In a haptic device's wrist, this part joins a short 3 mm pin to the arm of the handle's cross; measure from the pin's middle. Two flanged 3 × 8 × 4 mm ball bearings sit on the pin, against flats 3.4 mm to each side, and the arm offers a flat face at 20.5 mm with a 4.5 mm hole on the centre line and a shoulder 6.5 mm to one side. A second pin, 4.6 mm thick, crosses the first at right angles. It turns in the two ears of the link's yoke, which begin 17 mm to each side along it and are rounded to a radius of 5.5 mm about it. The part must swing 58° each way about the short pin without touching the second pin or these ears. It takes up to 85 N in any direction, without play, and 20 a year are made.

Two close ears and a solid back do the job. The gap of 7.4 mm leaves 0.3 mm beside each flat. The ears are 2.8 and 2.4 mm thick; the thinner one stands clear of its bearing's flange, so that bearing can be bonded last and take up all play.

The crossing pin and its yoke set the outline. At 58° the pin comes close to the corner where the ears meet the back. Starting the back at 12.5 mm, and narrowing the part from 11 mm at the pin to 8 mm at the rear, keeps that corner 0.4 mm away. The yoke's ears pass closer still: they clear the tapered flanks by only 0.1 mm, so the flanks must not be milled oversize.

If one ear took the whole 85 N sideways, it would see 85 × 12.5 / 8.8 = 120 MPa, which 6061-T6 bears. The back is 8 mm thick and tapped M4 right through, two diameters of thread for the screw from the arm. One side rests on the arm's shoulder, so a single screw is enough. It is milled from bar.

CAD program (CadQuery, mm):

```python
"""Wrist fork. It narrows toward its back, to swing past the ears of the link's yoke."""

import math
import cadquery as cq

LEAD_IN = 0.3
BOND = 0.02  # play for retaining compound: a press fit would pinch the small bearings
# Ball bearing: bore, outside, width, flange, flange thickness, inner ring, shield. This part holds two of JOINT_BEARING.
JOINT_BEARING = (3, 8, 4, 9.5, 0.9, 4.6, 6.8)  # F693ZZ, at wrists and capstans: 55 N, static rating 180 N
JOINT_SEAT = JOINT_BEARING[1] + BOND
FLOAT = 0.4  # under the flange of the bearing that is bonded last
WRIST_FORK = (11, 13, 2.8, 12.5, 20.5, 8, JOINT_SEAT)
YOKE_FILLET, YOKE_MOUTH = 0.5, 0.6  # in the gap's corners, and its lead-in


def polar(radius, angle):
    return radius * math.cos(math.radians(angle)), radius * math.sin(math.radians(angle))


def yoke_outline(size, z):
    width, _, _, _, back, heel, _ = size
    angle = math.atan2(heel / 2, back) + math.acos(width / 2 / math.hypot(back, heel / 2))
    x, y = polar(width / 2, math.degrees(angle))
    return (
        cq.Workplane("XY", origin=(0, 0, z))
        .moveTo(back, -heel / 2)
        .lineTo(back, heel / 2)
        .lineTo(x, y)
        .threePointArc((-width / 2, 0), (x, -y))
        .close()
    )


def yoke(size):
    """Two ears with bearing seats on Z, joined by a bar at +X; the upper ear stands clear of its bearing's flange."""
    width, span, ear, bar, _, _, seat = size
    gap, crown = span - 2 * ear, -width / 2
    slot = (
        cq.Workplane("XY")
        .box(bar + width, 2 * width, gap, centered=(False, True, True))
        .translate((-width, 0, 0))
        .edges("|Y and >X")
        .fillet(YOKE_FILLET)
    )
    mouth = (
        cq.Workplane("XZ")
        .polyline([(crown, -gap / 2 - YOKE_MOUTH), (crown + gap / 2 + YOKE_MOUTH, 0), (crown, gap / 2 + YOKE_MOUTH)])
        .close()
        .extrude(width, both=True)
    )
    bore = cq.Workplane("XY").circle(seat / 2).extrude(span, both=True)
    return (
        yoke_outline(size, -span / 2)
        .extrude(span - FLOAT)
        .cut(slot)
        .cut(mouth)
        .cut(bore)
        .faces("<Z or >Z")
        .edges(cq.selectors.RadiusNthSelector(0))
        .chamfer(LEAD_IN)
    )


bar_hole = (
    cq.Workplane("YZ", origin=(WRIST_FORK[3], 0, 0))
    .circle(4 / 2)
    .extrude(WRIST_FORK[4] - WRIST_FORK[3])
)

result = yoke(WRIST_FORK).cut(bar_hole)
```
